We need the piece that joins a band saw's welded frame to its stand, 3,000 a year. Take the middle of the stand's top as datum, x along its length.

- The stand's top measures 544 x 372 mm. It bears only on two strips 42 mm wide along the short ends, from x = 230 to 272 on each side.
- Four M8 bolts go down into the stand at x = ±253, y = ±166. Round each, a steel spacer of 16 mm outside, 10 mm bore and 33.6 mm length stands on the stand and is welded under the piece.
- The frame's column and wheel housing are welded on top, 37 mm above the stand. They cover x from −248 to 256 and y from 27 to 158.
- What stands on it weighs 150 kg with the work. Take it as 1,500 N at mid-span.

The workshop is dry and dusty, and the piece is welded to mild steel.

The load hangs between two strips 460 mm apart, so this is a short beam as well as a lid. A flat 3.42 mm plate 360 mm wide would see 1,500 x 460 / 4 / 702 = 246 MPa, above the yield of S235. I therefore fold all four edges down into a pan, 535 x 360 mm and 37 mm deep. The flanges fill the height to the stand and bring the stress down to about 63 MPa.

The sheet is laser-cut S235, which welds readily to the frame. The flange ends nearly meet at the corners.

The four 9 mm holes clear the M8 bolts, which clamp through the spacers and so don't dish the sheet. Their edges lie about 3 mm from the bends, and folding would pull them oval, so they are drilled afterwards.

CAD program (CadQuery, mm):

```python
"""Base. z = 0 is its top, 37 mm above the top of the stand."""

from math import sqrt
import cadquery as cq

BASE_T = 3.42
STAND_Z1 = 366
BASE_Z = 403
BASE_X, BASE_Y = 267.5, 180
CORNERS = [(-1, -1), (1, -1), (1, 1), (-1, 1)]
BASE_BOLTS = [(i * 253, j * 166) for i, j in CORNERS]


def folded(plane, half, reach, t, length, extra):
    """A sheet with its outer face at z = 0 and two opposite flanges folded down at inner radius t.
    half: from the middle to a flange's outer face; reach: half the length of the bends; extra: how far each leg runs past its bend."""
    flat = half - 2 * t
    mid = t / sqrt(2)
    sheet = (
        cq.Workplane(plane)
        .moveTo(-half, -2 * t)
        .threePointArc((-flat - 2 * mid, -2 * t + 2 * mid), (-flat, 0))
        .lineTo(flat, 0)
        .threePointArc((flat + 2 * mid, -2 * t + 2 * mid), (half, -2 * t))
        .lineTo(half - t, -2 * t)
        .threePointArc((flat + mid, -2 * t + mid), (flat, -t))
        .lineTo(-flat, -t)
        .threePointArc((-flat - mid, -2 * t + mid), (-half + t, -2 * t))
        .close()
        .extrude(reach, both=True)
    )
    legs = (
        cq.Workplane(plane)
        .pushPoints([(i * (half - t / 2), -(length + 2 * t) / 2) for i in (-1, 1)])
        .rect(t, length - 2 * t)
        .extrude(reach + extra, both=True)
    )
    return sheet.union(legs)


part = folded("YZ", BASE_Y, BASE_X - 2 * BASE_T, BASE_T, BASE_Z - STAND_Z1, 3.2).union(
    folded("XZ", BASE_X, BASE_Y - 2 * BASE_T, BASE_T, BASE_Z - STAND_Z1, 3.2)
)
part = part.cut(cq.Workplane("XY").pushPoints(BASE_BOLTS).circle(9 / 2).extrude(-BASE_T))

result = part
```
